In a six-port sample valve this disc connects neighbouring ports in pairs, and by turning 60 degrees it changes the pairs. It slides on a lapped stainless face at every switch.

- Ports in the face: six, 1 mm across, on a 3 mm radius, 60 degrees apart, one of them on the x axis.
- Space for the disc: 25 mm bore, 4 mm between driver and face.
- Driver: two 2 mm pins, standing 2 mm out, at (0, 8.5) and (-4, -7.5) from the axis, seen from the face and before the turn.
- Springs press with 1,900 N; the liquid reaches 200 bar and must not cross between pairs.
- The drive gives 2.3 N m, at an assumed friction of 0.3.
- Salt buffers, dilute acid, 1 M caustic.
- 100 a year.

To seal, the disc must press on the face harder than the liquid's 20 MPa, yet turn with less than 2.3 N m. Both call for a small sealing area. A land 9.5 mm across stands 0.5 mm proud of the 23 mm disc. Less the grooves it has 58 mm², so (1,900 - 255) / 58 = 28 MPa remains at full pressure. Turning takes 0.3 x 1,900 N x 3.2 mm = 1.8 N m.

Three straight grooves, 1.1 mm wide and 0.8 mm deep, each join two ports. Between their ends 1.9 mm of land is left, and 1.2 mm to the rim.

The material is unfilled PPSU. It withstands the caustic, beds against the steel, and has no fibres to scratch it. The disc is turned from rod, the grooves are milled, and the land is lapped last, so no burr remains. Creep under 28 MPa is the open question, to be tested.

The pin holes lie off a common diameter, so the disc can't go in half a turn out. They are blind, 2.5 mm deep from the back, for pins that stand 2 mm out. Holes right through would match the pins upside down too, and the disc's plain back would then shut all six ports. With blind holes an upside-down disc lies crooked on the pins' ends, and even held level it is 1.5 mm too high, which shows before the valve is closed.

The model, in FreeCAD:

```python
"""Injection rotor."""

import math
import FreeCAD as App
import Part
from FreeCAD import Vector

ROTOR_D = 23
ROTOR_T = 4
DRIVE_PIN_D = 2
DRIVE_PINS = [(0, 8.5), (-4, -7.5)]  # off the diameter, so that a rotor can't go on half a turn out
PIN_HOLE_DEPTH = 2.5  # blind, so that a rotor can't go on upside down; the pins stand 2 out
LAND_D, LAND_H, GROOVE_R = 9.5, 0.5, 3  # 1900 N less the liquid's lift give 28 MPa on this land, and 24 after 0.3 of creep and wear; at a friction of 0.3 it turns with 1.8 N m
GROOVE_W = 1.1
GROOVE_DEPTH = 0.8


def polar(r, angle):
    return Vector(r * math.cos(math.radians(angle)), r * math.sin(math.radians(angle)), 0)


def slot(a, b, width, height):
    """A round-ended bar on z = 0, with its end arcs centred on a and b."""
    end = (b - a).normalize() * (width / 2)
    side = Vector(-end.y, end.x, 0)
    outline = Part.Wire([
        Part.LineSegment(a - side, b - side).toShape(),
        Part.Arc(b - side, b + end, b + side).toShape(),
        Part.LineSegment(b + side, a + side).toShape(),
        Part.Arc(a + side, a - end, a - side).toShape(),
    ])
    return Part.Face(outline).extrude(Vector(0, 0, height))


grooves = [(polar(GROOVE_R, a), polar(GROOVE_R, a + 60)) for a in (0, 120, 240)]

disc = Part.makeCylinder(ROTOR_D / 2, ROTOR_T - LAND_H)
land = Part.makeCylinder(LAND_D / 2, LAND_H, Vector(0, 0, ROTOR_T - LAND_H))
rotor = disc.fuse(land).removeSplitter()

for x, y in DRIVE_PINS:
    rotor = rotor.cut(Part.makeCylinder((DRIVE_PIN_D + 0.05) / 2, PIN_HOLE_DEPTH, Vector(x, y, 0)))

for a, b in grooves:
    groove = slot(a, b, GROOVE_W, GROOVE_DEPTH)
    rotor = rotor.cut(groove.translated(Vector(0, 0, ROTOR_T - GROOVE_DEPTH)))

result = rotor
Part.show(result)
```
